We need the cross members of a wire guard that keeps hands and mop handles off a UV-C tube. Three go on each tube, four tubes per robot: 1,800 a year.

Measure from the tube's axis. The tube is 26 mm across. The guard must not stand out past the cabinet's inner face, 28.5 mm in front of the axis. The next tube, with its own guard, is 68 mm away.

Behind the tube, small feet are screwed to the recess under the two outer hoops; the middle one hangs on the rods. The feet's tops lie 30 mm behind the axis, and in the hoop's plane they offer metal to weld on from 22 to 31 mm to each side. Lengthwise rods of 3 mm wire will be welded inside the hoops, and a hex key must still pass between rods and tube.

Somebody may press on one hoop with 30 N. It should shade little light and stand UV-C and disinfectant.

Thin round wire shades the least, and 304 needs no coating that UV-C would break down. A hoop of 3 mm wire is bent to a half circle of 27 mm radius, with two straight legs of 30 mm that reach the feet at both ends of the guard.

The radius comes from the front limit: 27 mm plus half the wire is 28.5 mm, level with the cabinet's inner face. It leaves 12.5 mm between hoop and tube, and still more than 9 mm once the rods are in, enough for a small hex key. Neighbouring hoops stay 11 mm apart.

For strength I take the legs as free to spread, which is worse than the real case. 15 N × 27 mm gives 0.4 N m, and with a section modulus of 2.65 mm³ that is 153 MPa, below the proof stress of 304.

There is one bend in one plane, so a wire bender makes it in a single stroke.

The model, in build123d:

```python
"""Guard hoop."""

from build123d import *

SKIN = 1.5  # sheet of the feet under the legs
PAN_DEPTH = 60
TUBE_DEPTH = 28.5
GUARD_WIRE = 3
GUARD_R = 27
GUARD_LEG = PAN_DEPTH - TUBE_DEPTH - SKIN

with BuildPart() as hoop:
    with BuildLine(Plane.XZ) as path:
        Line((-GUARD_R, -GUARD_LEG), (-GUARD_R, 0))
        ThreePointArc((-GUARD_R, 0), (0, GUARD_R), (GUARD_R, 0))
        Line((GUARD_R, 0), (GUARD_R, -GUARD_LEG))
    with BuildSketch(Plane((-GUARD_R, 0, -GUARD_LEG))):
        Circle(GUARD_WIRE / 2)
    sweep(path=path.line)

result = hoop.part
```
